A drone's fuselage is bonded together from a left and a right plastic shell, each 1.5 mm thick. Under the rear of the fuel tank their butt seam needs backing from inside.

Take the seam as centre line and the firewall's front face as datum.

1. The next frame stands 152 mm ahead.
2. The belly is nearly flat across the seam, and drops gently toward the front on a slight curve.
3. Drain holes of 5 mm lie 16 mm each side of the seam, 87 mm ahead. They must stay open.
4. The tank leaves 6 mm above the skin.
5. Handling may pull the shells apart with 100 N.
6. Spilled kerosene can reach it.

One per aircraft, 60 a year.

A butt joint between 1.5 mm edges has almost no glue area, so the seam gets a strip that laps both shells. The drains set its width: their edges lie 13.5 mm from the seam, and a strip 24 mm wide stops 1.5 mm short of them. That leaves 12 mm of lap at each side. Over its length the lap is 12 × 151.6 = 1,820 mm², and 100 N loads the glue with only 0.055 MPa.

The strip runs from firewall to frame with 0.2 mm free at each end. It is 3.2 mm thick, about twice the shell, and still leaves almost 3 mm under the tank.

I sinter it from PA12, which withstands kerosene. Printing follows the belly's curve exactly, with an even 0.12 mm for glue, where a flat strip would have to be bent in and would pull on the bond.

CAD program (build123d, mm):

```python
"""Rear belly strip. x points forward and z up; the firewall's front face lies at x = -192, and the seam at y = 0."""

import math
from bisect import bisect
from functools import cache
from itertools import accumulate
from build123d import *

CUT, KEEP = Mode.SUBTRACT, Mode.INTERSECT
BOND = 0.12
HULL_SKIN = 1.5
FIREWALL_X = -196
NOSE_Z = 300
HULL = [(-200, 88, 210, 415, 310, 4.5, 4.5), (-100, 93, 205, 424, 305, 4.2, 4.2), (122, 97, 202, 426, 300, 3.8, 3.5), (230, 99, 202, 433, 300, 3.6, 2.9), (320, 100, 205, 448, 300, 3.6, 2.6),
        (400, 99, 208, 453, 300, 3.6, 2.3), (470, 94, 212, 445, 300, 3.4, 2.15), (540, 80, 224, 420, 300, 2.8, 2.05), (600, 58, 243, 382, 300, 2.3, 2.0), (640, 36, 264, 345, 300, 2.1, 2.0),
        (661, 17, 283, 319, 300, 2.0, 2.0), (669, 3.5, 296.5, 303.5, 300, 2.0, 2.0)]
DRAFT = 0.045
BELLY_STRIP_W = 24
BELLY_STRIP = 3.2
FIREWALL, FRAME, TANK_FRAME_X, NOSE_FRAME_X, TANK_CRADLES = 4, 6, 282, 488, (-40, 119)
LENS_AT = (637, 262)


def block(xs, ys, zs, mode=Mode.ADD, r=0, about=Axis.Z):
    """A block between the given limits; r rounds its edges along one axis."""
    (x0, x1), (y0, y1), (z0, z1) = sorted(xs), sorted(ys), sorted(zs)
    solid = Solid.make_box(x1 - x0, y1 - y0, z1 - z0, Plane((x0, y0, z0)))
    add(solid.fillet(r, solid.edges().filter_by(about)) if r else solid, mode=mode)


def both(v):
    return -v, v


def between(a, b, share):
    return a + (b - a) * share


def faired(rows, count):
    """Rows that lie closer together towards the last, on curves that pass through the given ones and never overshoot them."""
    steps = [math.hypot(b[0] - a[0], max(abs(v - u) for u, v in zip(a[1:4], b[1:4]))) for a, b in zip(rows, rows[1:])]
    rates = [[(v - u) / h for u, v in zip(a, b)] for a, b, h in zip(rows, rows[1:], steps)]
    slopes = [rates[0], *([2 * p * q / (p + q) if p * q > 0 else 0 for p, q in zip(a, b)] for a, b in zip(rates, rates[1:])), rates[-1]]
    out = []
    for i in range(count):
        s, k = sum(steps) * math.sin(math.pi / 2 * i / (count - 1)) ** 1.15, 0
        while k < len(steps) - 1 and s > steps[k]:
            s, k = s - steps[k], k + 1
        t, h = s / steps[k], steps[k]
        out.append([(1 + 2 * t) * (1 - t) ** 2 * a + t * (1 - t) ** 2 * h * p + t * t * (3 - 2 * t) * b + t * t * (t - 1) * h * q for a, b, p, q in zip(rows[k], rows[k + 1], slopes[k], slopes[k + 1])])
    return out


def arch(left, right, high, n_left, n_right, lean=0.0, count=16):
    """Points (u, v) at even steps on a superelliptic arch from (-left, 0) over (0, high) to (right, 0); its legs lean in by lean."""
    fine = []
    for k in range(401):
        c, s = -math.cos(k * math.pi / 400), math.sin(k * math.pi / 400) if 0 < k < 400 else 0
        reach, n = (left, n_left) if c < 0 else (right, n_right)
        v = high * s ** (2 / n)
        fine.append((math.copysign(abs(c) ** (2 / n) * (reach - lean * v), c), v))
    points = []
    for half in (fine[:201], fine[200:]):
        run = [0, *accumulate(math.dist(a, b) for a, b in zip(half, half[1:]))]
        for k in range(count // 2):
            i = min(bisect(run, s := run[-1] * k / (count // 2)) - 1, 199)
            points.append(tuple(between(p, q, (s - run[i]) / (run[i + 1] - run[i])) for p, q in zip(half[i], half[i + 1])))
    return points + [fine[-1]]


def curve(points, closed=False):
    return Edge.make_spline([Vector(p) for p in points], periodic=closed, parameters=list(range(len(points) + closed)))


def inset(rows, wall, signs):
    """The rows of the room inside a skin: each size moves in by the wall, measured square to the skin."""
    out = []
    for k, row in enumerate(rows):
        a, b = rows[max(k - 1, 0)], rows[min(k + 1, len(rows) - 1)]
        slopes = [(q - p) / (b[0] - a[0]) for p, q in zip(a[1:], b[1:])]
        shift = wall * slopes[0] / math.hypot(1, slopes[0])
        out.append([row[0] + shift, *(v + slope * shift + s * wall * math.hypot(1, slope) for v, slope, s in zip(row[1:], slopes, signs))])
    return out


@cache
def hull_rows(wall=0):
    return inset(faired(HULL, 32), wall, (-1, 1, -1, 0, 0, 0))


def hull_arch(row):
    x, half, belly, crown, mid, n_low, n_high = row
    return [(x, v, mid + u) for u, v in arch(mid - belly, crown - mid, half, n_low, n_high, DRAFT, 20)]


def hull_outline(row):
    return Wire([curve(p := hull_arch(row)), curve([(x, -y, z) for x, y, z in p[::-1]])])


@cache
def hull_body(wall=0):
    """The whole fuselage, less a wall."""
    return Solid.make_loft([hull_outline(row) for row in hull_rows(wall)])


def hull_shell(xs, ys, zs, outer=0, inner=HULL_SKIN):
    """What lies between two depths under the fuselage's surface, within a block."""
    with BuildPart() as part:
        add(hull_body(outer))
        block(xs, ys, zs, KEEP)
        add(hull_body(inner), mode=CUT)
    return part.part


BELLY_STRIPS = {"Rear belly strip": (FIREWALL_X + FIREWALL, TANK_CRADLES[0]), "Middle belly strip": (TANK_CRADLES[0] + FRAME, TANK_CRADLES[1]), "Front belly strip": (TANK_CRADLES[1] + FRAME, TANK_FRAME_X),
                "Chin strip": (NOSE_FRAME_X + FRAME, LENS_AT[0] - 12)}
STRIP_WALLS = (HULL_SKIN + BOND, HULL_SKIN + BOND + BELLY_STRIP)


def make_belly_strip(rear, front):
    """From rear to front, less 0.2 at each end, it gives the hull's seam a lap of 12 each side."""
    return hull_shell((rear + 0.2, front - 0.2), both(BELLY_STRIP_W / 2), (150, NOSE_Z), *STRIP_WALLS)


result = make_belly_strip(*BELLY_STRIPS['Rear belly strip'])
```
